This is the bone of a walking robot's left thigh, 30 a year, between hip and knee. From the knee drive's axis (x outward from the mid-plane, y back, z up) the knee lies at z = -170, on a 15 mm pin in a shin fork 42.2 mm wide; the drive, 100 mm across with a 78 mm pilot and eight M4 on a 90 mm circle, faces inward from x = -12; the hip's slotted head, 40.04 mm wide, sits on a line from (y -14, z 69) to (33, 79), with 8 mm cross holes at (-1, 64) and (24, 69); and covers on both sides need M3 points at (-53, 22), (-42, -62) and (-33, -135). The hip brings up to 150 N m about x, and the knee's inner bearing takes up to 15 kN.

Hip head and shin fork both straddle the frame, so its thickness follows: 40 mm, which leaves room in the fork for a 1 mm bush flange on each side. I mill it from solid 7075.

The drive drops into a 101 mm bore from outside and bolts to an 8 mm plate left on the inner face. The ring round it is 5.5 mm thick behind and 12.5 mm in front, where a cover screw needs metal.

At the knee, two bushes share a 17 mm bore in an eye of 23 mm radius. The 15 kN presses on 17 x 11 mm of seat, about 80 MPa.

The hip's 150 N m acts on cross holes 25 mm apart: 6 kN, shared by a shoulder screw from each side. Each shoulder has a reamed 8 mm seat, and M6 thread lies between them, so the thread carries no shear.

Pockets from both sides leave a 6 mm web below the drive, where the rims carry the bending.

The part in CadQuery (millimetres):

```python
"""Left thigh frame."""

import math
import cadquery as cq

SUNK_HEAD = 2.24  # ISO 10642, in diameters
FITTED_D = 8
FITTED_THREAD = 6
FITTED_SEAT = 6
RECESS = 1  # an output flange centres its link this deep

# The large joint drive
LARGE_D = 100  # body
LARGE_PLATE = 8  # the plate that carries it
LARGE_PILOT = 78
MOUNT_CIRCLE, MOUNT_SCREW, MOUNT_COUNT, MOUNT_ANGLE = 90, 4, 8, 22.5
MOUNT_CLEARANCE = 4.5

KNEE_DRIVE = (-25, -226)  # from the hip centre: y, z
THIGH_RAKE, KNEE_DROP = 12, 170  # the line from knee drive to knee
HIP_YAW_Z = -146
THIGH_X = 20
HEAD_T = 11
HEAD_SCREW_Y, HEAD_SCREW_DROP = 12.5, 18.5  # shoulder screws in reamed holes bear the hip's torque
THIGH_BAY = [(-17, -78, 15), (-14, -132, 11)]
THIGH_WEB = 6
THIGH_SHELL_SCREWS = [(-53, 22), (-42, -62), (-33, -135)]
KNEE_BUSH_D = 17
KNEE_R = 23

HEAD_SCREWS = [(y, HIP_YAW_Z + RECESS - HEAD_SCREW_DROP) for y in (-HEAD_SCREW_Y, HEAD_SCREW_Y)]


def in_thigh(y, z):
    """A point given from the hip centre, in the thigh's side view."""
    dy, dz = y - KNEE_DRIVE[0], z - KNEE_DRIVE[1]
    c, s = math.cos(math.radians(THIGH_RAKE)), math.sin(math.radians(THIGH_RAKE))
    return dy * c - dz * s, dy * s + dz * c


def side_view(x):
    """The workplane across the x axis: y and z."""
    return cq.Workplane("YZ", origin=(x, 0, 0))


def outline(x, *corners):
    """A band laid anticlockwise round circles (u, v, r); r < 0 is a hollow, and r = 0 a sharp corner."""
    runs = []
    for (ua, va, ra), (ub, vb, rb) in zip(corners, corners[1:] + corners[:1]):
        length = math.hypot(ub - ua, vb - va)
        way = math.atan2(vb - va, ub - ua) + math.asin((ra - rb) / length)
        out_u, out_v = math.sin(way), -math.cos(way)
        runs.append(((ua + out_u * ra, va + out_v * ra), (ub + out_u * rb, vb + out_v * rb), rb))
    wire = side_view(x).moveTo(*runs[0][0])
    for (_, end, r), (onward, _, _) in zip(runs, runs[1:] + runs[:1]):
        wire = wire.lineTo(*end)
        if r:
            wire = wire.tangentArcPoint(onward, relative=False)
    return wire.close()


def pins(spots, d, start, end):
    """Cylinders along x between two levels."""
    return side_view(start).pushPoints(spots).circle(d / 2).extrude(end - start)


def make_left_thigh_frame():
    top = HIP_YAW_Z + RECESS - HEAD_T
    screws = [in_thigh(*spot) for spot in HEAD_SCREWS]
    frame = outline(
        -THIGH_X,
        (*in_thigh(24, top), 0),
        (*in_thigh(-24, top), 0),
        (-6, 0, 57),
        (-26, -138, 14),
        (0, -KNEE_DROP, KNEE_R),
        (26, -131, -20),
        (37, -84, -30),
        (0, 0, 56),
    ).extrude(2 * THIGH_X)

    # The pilot bore and countersunk screws of the plate that carries the drive
    frame = frame.cut(pins([(0, 0)], LARGE_D + 1, LARGE_PLATE - THIGH_X, THIGH_X))
    frame = frame.cut(pins([(0, 0)], LARGE_PILOT, -THIGH_X, THIGH_X))
    frame = (
        frame.copyWorkplane(cq.Workplane("ZY", origin=(-THIGH_X, 0, 0)))
        .polarArray(MOUNT_CIRCLE / 2, MOUNT_ANGLE, 360, MOUNT_COUNT)
        .cskHole(MOUNT_CLEARANCE, SUNK_HEAD * MOUNT_SCREW, 90)
    )

    frame = frame.cut(pins([(0, -KNEE_DROP)], KNEE_BUSH_D, -THIGH_X, THIGH_X))
    frame = frame.cut(pins(screws, FITTED_THREAD, -THIGH_X, THIGH_X))
    for side in (1, -1):
        face = side * THIGH_X
        frame = frame.cut(outline(face, *THIGH_BAY).extrude(side * THIGH_WEB / 2 - face))
        frame = frame.cut(pins(screws, FITTED_D, face, face - side * (FITTED_SEAT + 1)))
        frame = frame.cut(pins(THIGH_SHELL_SCREWS, 3, face, face - side * 7))
    return frame


result = make_left_thigh_frame()
```
